- Two wafers must touch at their middle first. This part is the movable centre of the electrode on top of them: a sprung pin pushes it down before the rest is pressed.
- Datum: electrode axis; z 0 is the upper wafer's top.
- The electrode around it is 3 mm thick with a 22 mm hole.
- Pin: 5 mm in diameter, on the axis, an estimated 6 N.
- Two steel leaves tie the part to the electrode. Each is 0.2 mm thick and 4.4 mm wide, and lies at z 2. Their screws in this part are M2 × 2 at x ±8, y 0, heads 4 mm wide and 0.6 mm high. The leaf at x 8 runs off toward +y, the other toward −y.
- A flat plate then presses electrode and part together: 4,400 N over about 7,200 mm², or 0.6 MPa.
- It also carries the bonding voltage, up to 2,000 V, to the wafer.
- Vacuum or nitrogen, up to 550 °C; 25 a year.

The plug must move on its own under the pin, then act as part of the electrode under the press. It is therefore a graphite disc exactly as thick as the electrode, 3 mm, so the flat plate loads both alike. Graphite conducts, bears 550 °C without air, and at 0.6 MPa is hardly loaded. The disc is parted from rod and then milled for its leaves. Parting leaves the thickness out by some hundredths of a millimetre, and the plate would then bear on the thicker of the two, so plug and electrode are last lapped together to one thickness.

A 20 mm diameter leaves 1 mm all round in the electrode's hole, so the plug can sink and tilt without rubbing.

The leaves lie in two pockets 1 mm deep. Leaf and screw head add up to 0.8 mm, so they stay 0.2 mm below the face that the plate presses. The pockets start 5.5 mm from the axis, which leaves the middle whole for the 5 mm pin. Below them 2 mm of graphite takes the M2 threads, and the screws end 0.2 mm short of the wafer.

CAD program (OpenSCAD, mm):

```openscad
// Electrode plug. Hangs on two leaves and passes the bow pin's force to the wafers.

$fn = 96;

eps = 0.01;
ELECTRODE_T = 3;
PLUG_D = 20;
LEAF_L = 12.5;
LEAF_SINK = 1;

module at_leaves() {
    for (a = [0, 180])
        rotate([0, 0, a]) translate([8, 0, 0]) children();
}

module leaf_seats() {
    at_leaves() {
        translate([0, 0, ELECTRODE_T - LEAF_SINK])
            linear_extrude(LEAF_SINK + eps)
                offset(r = 1.5) offset(delta = -1.5)
                    translate([-2.5, -3]) square([5, LEAF_L + 6]);
        for (y = [0, LEAF_L])
            translate([0, y, -eps])
                cylinder(d = 2, h = ELECTRODE_T + 2 * eps);
    }
}

difference() {
    cylinder(d = PLUG_D, h = ELECTRODE_T);
    leaf_seats();
}
```
